Where a drone's leg meets its skid, this joint passes on every landing. Measure z up the leg from the skid's axis, and y along the skid.

- Skid: 30 mm tube, square to the leg. It has two M5 rivet nuts in its upper wall at y = ±45, whose 10 mm heads stand 1 mm proud; the screws are 20 mm long.
- Leg: tube of 28 mm outside and 26 mm inside, its end at z = 54. An M4 bolt crosses it along y at z = 73.
- Load: 490 N upward on the skid, up to 250 mm from the leg.
- Mud, stones and wet grass.
- It should add as little mass as possible.
- 200 a year.

The hard case is a landing on the skid's tip: 490 × 0.25 = 123 N m along the skid. So the joint is long that way and slim the other.

A saddle 104 mm long and 18 mm wide sits on the skid, 6 mm thick over its crown. It is bonded and held by the two M5 screws, with pockets underneath for the nut heads. Two 9 mm gussets slope from the saddle to the 28 mm stem. They are open in the middle, where the metal does little.

A plug of 25.8 mm goes 38 mm up inside the leg, bonded and cross-bolted, so the outside stays flush. It is bored to 19 mm to save mass. At the leg's end its section of 1,190 mm³ sees 123,000/1,190 = 103 MPa, well within 6061.

It is milled from above, from below and from the side. Inside corners are rounded for the cutter and to ease the stress. The one at the plug's foot, just where the 103 MPa acts, has a radius of 0.5 mm. Left sharp, it would raise that stress threefold or more, past the 276 MPa at which 6061-T6 yields; the radius holds it to about 2.4 times, or 250 MPa. The leg's designer is asked for a 0.5 mm chamfer inside the leg's end to clear the radius, which leaves half the wall to seat on the shoulder.

CAD program (CadQuery, mm):

```python
"""Tee. A saddle on the skid, a stem with two open gussets, and a hollow plug in the leg."""

import cadquery as cq

CLEAR = {2: 2.4, 2.5: 2.9, 3: 3.4, 4: 4.5, 5: 5.5, 6: 6.6}  # ISO 273 medium
LEAD_IN = 0.5
BOND = 0.2  # play of a bonded tube in its socket
TUBE_WALL = 1
SKID_D = 30
LEG_D = 28
LEG_FOOT = 54
TEE_PLUG, TEE_BORE, TEE_FLOOR, TEE_TOP, TEE_BOLT = LEG_D - 2 * TUBE_WALL - BOND, 19, 28, 92, 73  # inside the leg
TEE_FOOT, TEE_STRIP, TEE_SCREW, TEE_BLEND = 9, (18, 104, 21), 45, 8.5
GUSSET_T, GUSSET_FOOT, GUSSET_EYE = 9, 38, [(15, 23), (32.5, 23), (15, 47.5)]
TEE_FILLET = 0.5  # at the plug's foot; a chamfer inside the leg's end clears it
RIVET_HEAD = (10, 1)

TEE_HOLES = [(0, -TEE_SCREW), (0, TEE_SCREW)]


def tee_stem(width, length, z, height, rounded=False):
    """The stem, blended into a bar along the skid."""
    stem = cq.Workplane(origin=(0, 0, z)).circle(LEG_D / 2).extrude(height)
    bar = cq.Workplane(origin=(0, 0, z))
    bar = bar.slot2D(length, width, 90) if rounded else bar.rect(width, length)
    return (
        stem.union(bar.extrude(height))
        .edges("|Z")
        .filter(lambda e: abs(abs(e.Center().x) - width / 2) < 0.01 and abs(e.Center().y) < LEG_D / 2)
        .fillet(TEE_BLEND)
    )


GUSSET_L = 2 * GUSSET_FOOT + 6  # before the slopes are cut

width, length, top = TEE_STRIP
tee = tee_stem(width, length, TEE_FOOT, top - TEE_FOOT, True)
tee = tee.union(tee_stem(GUSSET_T, GUSSET_L, top, LEG_FOOT - top))

slope = (
    cq.Workplane("YZ", origin=(-LEG_D, 0, 0))
    .polyline([(GUSSET_FOOT, top), (length, top), (length, LEG_FOOT), (LEG_D / 2 + 0.5, LEG_FOOT)])
    .close()
    .extrude(2 * LEG_D)
    .edges(cq.selectors.NearestToPointSelector((0, GUSSET_FOOT, top)))
    .fillet(3.5)
)
eye = (
    cq.Workplane("YZ", origin=(-LEG_D, 0, 0))
    .polyline(GUSSET_EYE)
    .close()
    .extrude(2 * LEG_D)
    .edges("|X")
    .fillet(2.2)
)
for waste in (slope, eye):
    tee = tee.cut(waste).cut(waste.mirror("XZ"))

plug = (
    cq.Workplane(origin=(0, 0, LEG_FOOT))
    .circle(TEE_PLUG / 2)
    .extrude(TEE_TOP - LEG_FOOT)
    .faces(">Z")
    .edges()
    .chamfer(LEAD_IN)
)
tee = (
    tee.union(plug)
    .edges("%CIRCLE")
    .filter(lambda e: abs(e.radius() - TEE_PLUG / 2) < 0.01 and abs(e.Center().z - LEG_FOOT) < 0.01)
    .fillet(TEE_FILLET)
)

bore = cq.Workplane(origin=(0, 0, TEE_FLOOR)).circle(TEE_BORE / 2).extrude(TEE_TOP - TEE_FLOOR)
bolt = cq.Workplane("XZ", origin=(0, 0, TEE_BOLT)).circle(CLEAR[4] / 2).extrude(LEG_D / 2, both=True)
skid = cq.Workplane("XZ", origin=(0, length, 0)).circle(SKID_D / 2).extrude(2 * length)
screws = cq.Workplane().pushPoints(TEE_HOLES).circle(CLEAR[5] / 2).extrude(LEG_FOOT)
heads = cq.Workplane().pushPoints(TEE_HOLES).circle(RIVET_HEAD[0] / 2 + 0.25).extrude(SKID_D / 2 + RIVET_HEAD[1])

result = tee.cut(bore).cut(bolt).cut(skid).cut(screws).cut(heads)
```
